- Job: body of a robot joint's reducer, and outer ring of its output bearing.
- Datum: the output-side face, on the unit's axis.
- Housing: 70 mm H7 bore; twelve M3 screws pass through on a 64 mm circle, 30° apart.
- Rollers: 26, each 5 × 4.8 mm, on a 50 mm circle at height 10, leaning 45° alternately inward and outward. They need 0.006 mm of preload and a way in.
- Inner ring: 49 mm outside diameter, up to height 15.
- Shaft seal 45 × 55 × 4 mm at the output end.
- Gear ring: seats at height 17.5, with a 55.99 mm spigot 2.2 mm long and a 1 mm O-ring round it. Its four M2 screws, midway between M3 holes, reach 2.8 mm in.
- Loads: 90 N m tilting, up to 783 N a roller; 69 N m torque.
- 2,000 a year.

The rollers sit so close to the M3 holes that a separate bearing ring has no room: the groove's relief leaves 1.5 mm of steel. So the body is the race, in 100Cr6. A forged ring is turned from both sides, drilled, hardened at the raceway and ground.

One ring keeps the 90° groove in a single grinding. The rollers enter through an 8 mm radial hole; a roller's diagonal is 6.9 mm, so it passes at any lean. A plug closes the hole, held by a 2 mm pin from the upper face. The pin's hole is reamed 14.1 mm deep and stops on a step, with a 1.8 mm hole below for a drift.

The seal's seat is 55 mm, 4.3 mm deep, with a 20° lead-in. At the top, a 56 mm bore centres the gear ring, and a recess 0.75 mm deep squeezes the O-ring by a quarter. M2 threads are 4 mm deep.

CAD program (CadQuery, mm):

```python
"""Outer race."""

import math
import cadquery as cq

body_d = 70  # h7
edge = 0.3  # chamfers and lead-ins
deburr = 0.1
drill_point = 118
bolt_circle = 64
mount_count, mount_hole = 12, 3.5  # for the joint's M3 screws
mount_angle = 180 / mount_count
join_count, join_d, join_pitch = 4, 2, 0.4  # ISO 4762 M2
join_thread_depth = 4
join_drill_depth = 5.5
spigot_d = 56
race_height = 17.5
race_z = 1  # the output face stands proud of the race
roller_d = 5
roller_circle, roller_z = 50, 11
shoulder_r = 0.5  # at the ground shoulders of both races
roller_preload = 0.006  # the grooves are this much tighter than a roller, set by the rollers' size group
race_gap = 1  # between the lands of the two races
relief_width, relief_depth = 0.9, 0.2  # past the apex of each groove
plug_d, plug_sink, plug_end, plug_angle = 8, 8.8, 34.6, 120  # loading plug at the back
plug_pin_d, plug_pin_length, plug_pin_drill = 2, 14, 1.8
plug_pin_x = plug_end - 1.5 * plug_pin_d  # leaves 2 of steel to the plug's end and 1.9 to its groove
plug_pin_seat = plug_pin_length + (plug_pin_d - plug_pin_drill) / 2  # reamed so deep that the pin's chamfer stops on the step; a drift passes the hole below
seal_d = 55
seal_width = 4
seal_depth, seat_lead, seat_lead_angle = seal_width + 0.3, 0.8, 20  # its seat, to DIN 3760
oring_recess_d = 58.7
oring_recess_depth = 0.75
groove_apex = (roller_d - roller_preload) / math.sqrt(2)  # from the roller's centre
groove_mouth = groove_apex - race_gap / 2  # half its width at the lands
flange_height = 16
race_groove_z = roller_z - race_z
race_step_z = flange_height - race_z
join_angle = -plug_angle  # the race's own x axis runs through the loading hole
seat_flare = seat_lead * math.tan(math.radians(seat_lead_angle))


def raceway(side, z):
    """Corners (r, z), from below, of the 90 degree groove and its relief: side 1 in the outer race, -1 in the inner."""
    half = relief_width / 2
    lower = [(race_gap / 2, groove_mouth), (groove_apex - half, half), (groove_apex + relief_depth, half)]
    return [(roller_circle / 2 + side * r, z - h) for r, h in lower] + [(roller_circle / 2 + side * r, z + h) for r, h in lower[::-1]]


def blind_hole(d, depth, drill_d, drill_depth):
    """A hole down from z = 0 that is tapped or reamed to d, with its countersink and the drill's point."""
    core = drill_d / 2
    point = core / math.tan(math.radians(drill_point / 2))
    return (
        cq.Workplane("XZ")
        .polyline([(0, 0), (0, -drill_depth - point), (core, -drill_depth), (core, -depth), (d / 2, -depth),
                   (d / 2, -deburr), (d / 2 + deburr, 0)])
        .close()
        .revolve(360, (0, 0, 0), (0, 1, 0))
        .val()
    )


outside, land = body_d / 2, (roller_circle + race_gap) / 2
oring_z = race_height - oring_recess_depth
top = cq.Workplane("XY", origin=(0, 0, race_height))

race = (
    cq.Workplane("XZ")
    .moveTo(seal_d / 2 + seat_flare, 0)
    .lineTo(outside - edge, 0)
    .lineTo(outside, edge)
    .lineTo(outside, race_height - edge)
    .lineTo(outside - edge, race_height)
    .lineTo(oring_recess_d / 2, race_height)
    .lineTo(oring_recess_d / 2, oring_z)
    .lineTo(spigot_d / 2 + edge, oring_z)
    .lineTo(spigot_d / 2, oring_z - edge)
    .lineTo(spigot_d / 2, race_step_z + shoulder_r)
    .tangentArcPoint((spigot_d / 2 - shoulder_r, race_step_z), relative=False)
    .lineTo(land + edge, race_step_z)
    .lineTo(land, race_step_z - edge)
    .polyline(raceway(1, race_groove_z)[::-1], includeCurrent=True)
    .lineTo(land, seal_depth + edge)
    .lineTo(land + edge, seal_depth)
    .lineTo(seal_d / 2 - shoulder_r, seal_depth)
    .tangentArcPoint((seal_d / 2, seal_depth - shoulder_r), relative=False)
    .lineTo(seal_d / 2, seat_lead)
    .close()
    .revolve(360, (0, 0, 0), (0, 1, 0))
)

race = (
    race.copyWorkplane(top)
    .polarArray(bolt_circle / 2, mount_angle, 360, mount_count)
    .hole(mount_hole)
    .edges("%CIRCLE")
    .filter(lambda e: abs(e.radius() - mount_hole / 2) < 1e-4)
    .chamfer(deburr)
)

join_hole = blind_hole(join_d, join_thread_depth, join_d - join_pitch, join_drill_depth)
race = race.cut(
    cq.Workplane("XY", origin=(0, 0, race_height))
    .polarArray(bolt_circle / 2, join_angle, 360, join_count)
    .eachpoint(lambda loc: join_hole.moved(loc), True)
)

# Pin hole and loading hole
race = (
    race.copyWorkplane(top)
    .pushPoints([(plug_pin_x, 0)])
    .hole(plug_pin_drill)
    .copyWorkplane(top)
    .pushPoints([(plug_pin_x, 0)])
    .cskHole(plug_pin_d, plug_pin_d + 2 * edge, 90, depth=plug_pin_seat)
    .copyWorkplane(cq.Workplane("YZ", origin=(outside, 0, race_groove_z)))
    .pushPoints([(0, 0)])
    .cskHole(plug_d, plug_sink, 90, depth=outside - land + 1)
)

result = race
```
